A robot's leg hangs in a fork. One side is driven; this arm is the other side, and joins the leg's link to a free-running stub. Four of this hand are needed a year. The datum is the pivot axis and the arm's inner face; x runs along the leg, y up, and angles run anticlockwise from x, seen from outside.

- Stub: 19.47 mm spigot that ends 2 mm outside the datum face, with six M2.5 threads, 5.4 mm deep, on a 6 mm radius.
- Link: end face at x = 39, from y = −8 to 20. It has a groove 5 mm wide and 2.5 mm deep at y = 6, and M4 clearance holes at y = −0.5 and 12.5, 4 mm outside the datum face.
- The leg swings 15° up and 75° down from level and must stop 1° beyond. Two fixed 5 mm steel pins, on an 18 mm radius at 130° and 270°, stand 3 mm past the datum face.
- Loads: 30 N m against the stops; along the arm, 310 N of push or 156 N of pull.

The stops can be cut into the arm itself, which saves separate stop pieces. I mill it from 7075-T6 plate, 8 mm thick, because the steel pins press on its groove ends.

Both pins share the 30 N m: 30 / (2 × 0.018) = 833 N each. On 3 mm of a 5 mm pin that is 56 MPa, or 111 MPa if only one pin touches. The grooves are 6 mm wide and 4.5 mm deep, so the pins never touch the floor, and 3.5 mm of plate remains behind them. The round end has a 23 mm radius, which leaves 2 mm outside the grooves.

A 19.5 mm recess, 2 mm deep, centres the stub. The six screw heads are sunk 2.7 mm from outside.

Towards the link the edges run tangentially to its full 28 mm height. A 4.97 mm tenon, 2 mm long, sets the arm's height in the link's groove, and two M4 threads, 10.5 mm deep, take the pull.

The part in CadQuery (millimetres):

```python
"""Idle arm."""

import math
import cadquery as cq

PITCH_UP = 15
PITCH_DOWN = 75
OVERRUN = 1
SLIP = 0.03
SEAT_LEAD = 0.3
THREAD_PITCH = {2: 0.4, 2.5: 0.45, 3: 0.5, 4: 0.7, 5: 0.8}
CLEARANCE = {2: 2.4, 2.5: 2.9, 3: 3.4, 4: 4.5}
COUNTERBORE = {2: 4.3, 2.5: 5, 3: 6, 4: 8}
STOP_D = 5
STOP_GROOVE = 4.5
PITCH_STOP_R = 18
PITCH_STOP_ANGLES = (130, 270)
ARM_T = 8
ARM_END = 39
IDLE_ARM_R = 23
ARM_SCREWS_Z = (-0.5, 12.5)
TENON_Z, TENON_W, TENON_H = sum(ARM_SCREWS_Z) / 2, 5, 2  # sets each arm to the link
STUB_D, STUB_BORE, STUB_SCREW_R, STUB_SEAT = 19.5, 4.5, 6, 2
LINK_BOTTOM = -8
SEAM = 20


def polar(radius, angle):
    return radius * math.cos(math.radians(angle)), radius * math.sin(math.radians(angle))


def circle_of(radius, count, start=0):
    return [polar(radius, start + 360 * k / count) for k in range(count)]


def tapped(d, depth):
    """A blind thread along -x from the origin, drilled three pitches deeper, down to the drill's point."""
    drill = d - THREAD_PITCH[d]
    drilled = depth + 3 * THREAD_PITCH[d]
    return (
        cq.Workplane("XY")
        .polyline([
            (0, 0),
            (0, d / 2),
            (-depth, d / 2),
            (-depth, drill / 2),
            (-drilled, drill / 2),
            (-drilled - 0.3 * drill, 0),
        ])
        .close()
        .revolve(360, (0, 0), (1, 0))
    )


def stop_groove(radius, start, end, depth=STOP_GROOVE):
    """The way of a stop pin between two angles; the pin meets the groove's ends just past them."""
    play = 0.5
    more = OVERRUN - math.degrees(play / radius)
    start, end = start - more, end + more
    middle = (start + end) / 2
    r = STOP_D / 2 + play
    tip = math.hypot(radius, r)
    lean = math.degrees(math.atan2(r, radius))
    return (
        cq.Workplane("XY")
        .moveTo(*polar(radius + r, start))
        .threePointArc(polar(radius + r, middle), polar(radius + r, end))
        .threePointArc(polar(tip, end + lean), polar(radius - r, end))
        .threePointArc(polar(radius - r, middle), polar(radius - r, start))
        .threePointArc(polar(tip, start - lean), polar(radius + r, start))
        .close()
        .extrude(depth)
    )


def tangent_point(point, radius, side):
    """Where a line from the point touches a circle about the origin; side 1 is anticlockwise."""
    return polar(radius, math.degrees(math.atan2(point[1], point[0]) + side * math.acos(radius / math.hypot(*point))))


def arm_edges(radius):
    """Upper and lower edge of a fork arm, each from its round end to the link."""
    return [(tangent_point(end, radius, side), end) for end, side in (((ARM_END, SEAM), 1), ((ARM_END, LINK_BOTTOM), -1))]


STUB_HOLES = circle_of(STUB_SCREW_R, 6)


def fork_arm(radius):
    """The plate of a fork arm, its inner face on z = 0, with a tenon and two threads in its end."""
    (upper_start, upper_end), (lower_start, lower_end) = arm_edges(radius)
    tenon_end = ARM_END + TENON_H
    tenon_low = TENON_Z - (TENON_W - SLIP) / 2
    tenon_high = TENON_Z + (TENON_W - SLIP) / 2
    plate = (
        cq.Workplane("XY")
        .polyline([
            lower_start,
            lower_end,
            (ARM_END, tenon_low),
            (tenon_end - SEAT_LEAD, tenon_low),
            (tenon_end, tenon_low + SEAT_LEAD),
            (tenon_end, tenon_high - SEAT_LEAD),
            (tenon_end - SEAT_LEAD, tenon_high),
            (ARM_END, tenon_high),
            upper_end,
            upper_start,
        ])
        .threePointArc((-radius, 0), lower_start)
        .close()
        .extrude(ARM_T)
    )
    for y in ARM_SCREWS_Z:
        plate = plate.cut(tapped(4, 10.5).translate((ARM_END, y, ARM_T / 2)))
    return plate


STUB_SUNK = 2.7

arm = (
    fork_arm(IDLE_ARM_R)
    .cut(cq.Workplane("XY").circle(STUB_D / 2).extrude(STUB_SEAT))
    .cut(cq.Workplane("XY").circle(STUB_BORE / 2).extrude(ARM_T))
    .faces(">Z")
    .workplane(origin=(0, 0, 0))
    .pushPoints(STUB_HOLES)
    .cboreHole(CLEARANCE[2.5], COUNTERBORE[2.5], STUB_SUNK)
)
for angle in PITCH_STOP_ANGLES:
    arm = arm.cut(stop_groove(PITCH_STOP_R, angle - PITCH_UP, angle + PITCH_DOWN))

result = arm
```
